Cover for the electronics end of a robot's large joints. It is taken off for every repair. Heights are along the joint's axis from the centre of the joint's side branch.

- Below it sits a trim ring with a 2.4 mm wall, which must come off with it. The ring's upper edge lies in a plane that crosses the axis at height 61 and rises 17.5° toward the branch. A rebate 1.6 mm deep runs round the inside of that edge.
- The ring's outside narrows gently upward, from about Ø149 where its upper edge is lowest to Ø146 at the branch; the cover continues it.
- Four pillars with M4 threads end at height 84.5, at radius 64.5, 45° either side of the branch and opposite.
- Wiring needs the room up to height 85 within 55 mm radius.
- People lean on it; screw heads must not catch sleeves.
- Coolant mist; 2,000 a year.

I mould the cap in PC-ABS: tough enough to lean on, and 2,000 a year carries a mould. The wall is 2.4 mm, like the ring's. The outside keeps narrowing to Ø145 at the top, which also gives the draft to leave the mould.

The top is at height 92, with a 5 mm radius round its edge. Four notches let the screws in from above. Their floors are 2.4 mm thick and rest on the pillars, so leaning on the cap loads the pillars and not the edge, which is glued to the ring. The notches are 5.1 mm deep, which hides an M4 button head, and they run out through the side, so they need no slides and hold no puddle.

The middle of the top is sunk by 1.2 mm behind a sloped border. Its underside is at 88.4, clear of the wiring. Along the slanted lower edge a tapered lip, 1.5 mm long and half the wall thick, enters the ring's rebate. It centres the two for gluing and covers the glue line from inside.

The part in CadQuery (millimetres):

```python
"""Shoulder cap."""

import math
import cadquery as cq

CLEAR = {3: 3.4, 4: 4.5, 5: 5.5}
RING, BAND = 9.4, 10
RUNNING_GAP, BAND_LIP = 0.5, 0.6
GEAR_LENGTH = 42
STACK, TURNS = 25, 7
OUT, TOP = 100, 92
SKIN = (75, 75, 72.5)
LID = (61, 17.5)
EDGE, BEVEL = 5, 5
WEB, PLATE, COVER, PILOT = 8, 5.5, 7, 1.5
BOLTS = 64.5
PILLAR = (4, 60)
PILLARS = (45, 135, 225, 315)
CAP_WALL = 2.4
CAP_PANEL = 1.2
CAP_LAP = 1.5

# heights above the joint's output face, which lies OUT below the branch's centre; only BOTTOM counts from that centre
SKIRT = RING + BAND + BAND_LIP
DEPTH = SKIRT - 0.5
GEAR_AT = DEPTH + WEB
PLATE_AT = GEAR_AT + GEAR_LENGTH
LEDGE = PLATE_AT + PLATE
STACK_AT = LEDGE + 1 + TURNS
STACK_TOP = STACK_AT + STACK
DECK = STACK_TOP + TURNS + 1 + PILOT
FLOOR = DECK + COVER
BOTTOM = SKIRT + RUNNING_GAP - OUT
PILLAR_TOP = FLOOR + PILLAR[1] - OUT


def polar(r, angle):
    return r * math.cos(math.radians(angle)), r * math.sin(math.radians(angle))


def slanted(height, slant):
    """A plane that rises toward the neck."""
    a = math.radians(slant)
    return cq.Plane((0, 0, height), (math.cos(a), 0, math.sin(a)), (-math.sin(a), 0, math.cos(a)))


def loop_through(points):
    return cq.Wire.assembleEdges([cq.Edge.makeSpline(points, periodic=True, parameters=list(range(len(points) + 1)))])


def skin_radius(z):
    t = (z - BOTTOM) / (TOP - BOTTOM)
    return SKIN[0] * (1 - t) * (1 - 2 * t) + 4 * SKIN[1] * t * (1 - t) + SKIN[2] * t * (2 * t - 1)


def barrel(wall=0):
    """The skin that housing, trim and cap share, with the cap's sunk panel; with a wall, the room inside it."""
    r0, r1 = SKIN[0] - wall, SKIN[1] - wall
    top, panel = TOP - wall, BOLTS - PILLAR[0] - 1
    plane = cq.Plane((0, 0, 0), (-1, 0, 0), (0, 1, 0))
    section = (
        cq.Workplane(plane)
        .moveTo(r0, BOTTOM)
        .threePointArc((r1, (BOTTOM + TOP) / 2), (skin_radius(top) - wall, top))
        .lineTo(panel, top)
        .lineTo(panel - BEVEL, top - CAP_PANEL)
        .lineTo(0, top - CAP_PANEL)
        .lineTo(0, BOTTOM)
        .close()
    )
    rounded = section.val().fillet2D(EDGE - wall, section.vertices(">(-1,0,1)").vals())
    return cq.Workplane(plane).add(rounded).toPending().revolve(360, (0, 0, 0), (0, 1, 0))


def at_pillars(r, z):
    return cq.Workplane("XY", origin=(0, 0, z)).polarArray(r, PILLARS[0], 360, len(PILLARS))


def cap_outside():
    """The cap as a solid, with the notches that its screws lie in."""
    width = 2 * PILLAR[0] + 0.6
    notches = at_pillars(BOLTS + 8, PILLAR_TOP + CAP_WALL).slot2D(16 + width, width).extrude(8, taper=-3)
    return barrel().cut(notches)


def cap_room():
    """The room under the cap, less the pads under the notches."""
    width = 2 * PILLAR[0] + 4.4
    pads = at_pillars(BOLTS + 8, PILLAR_TOP).slot2D(16 + width, width).extrude(10, taper=-3)
    return barrel(CAP_WALL).cut(pads)


def skin_edge(cut, inset):
    """Points round the skin where a slanted plane (height, slant) cuts it."""
    slope = math.tan(math.radians(cut[1]))
    plan = [polar(skin_radius(cut[0] + slope * polar(SKIN[1], angle)[0]) - inset, angle) for angle in range(0, 360, 5)]
    return [cq.Vector(x, y, cut[0] + slope * x) for x, y in plan]


def lap(play):
    """The tapered plug that gives the cap its lip and the trim its rebate."""
    return cq.Solid.makeLoft(
        [loop_through([p + cq.Vector(0, 0, z) for p in skin_edge(LID, CAP_WALL / 2 + play - z / 10)]) for z in (-CAP_LAP + play, 0.3)],
        True,
    )


outside, room, lip = cap_outside(), cap_room(), lap(0)
above_lid = cq.Workplane(slanted(*LID)).rect(400, 400).extrude(200)
screw_holes = at_pillars(BOLTS, PILLAR_TOP).circle(CLEAR[PILLAR[0]] / 2).extrude(CAP_WALL)

cap = outside.intersect(above_lid).union(cq.Workplane(obj=lip)).cut(room).cut(screw_holes)

result = cap
```
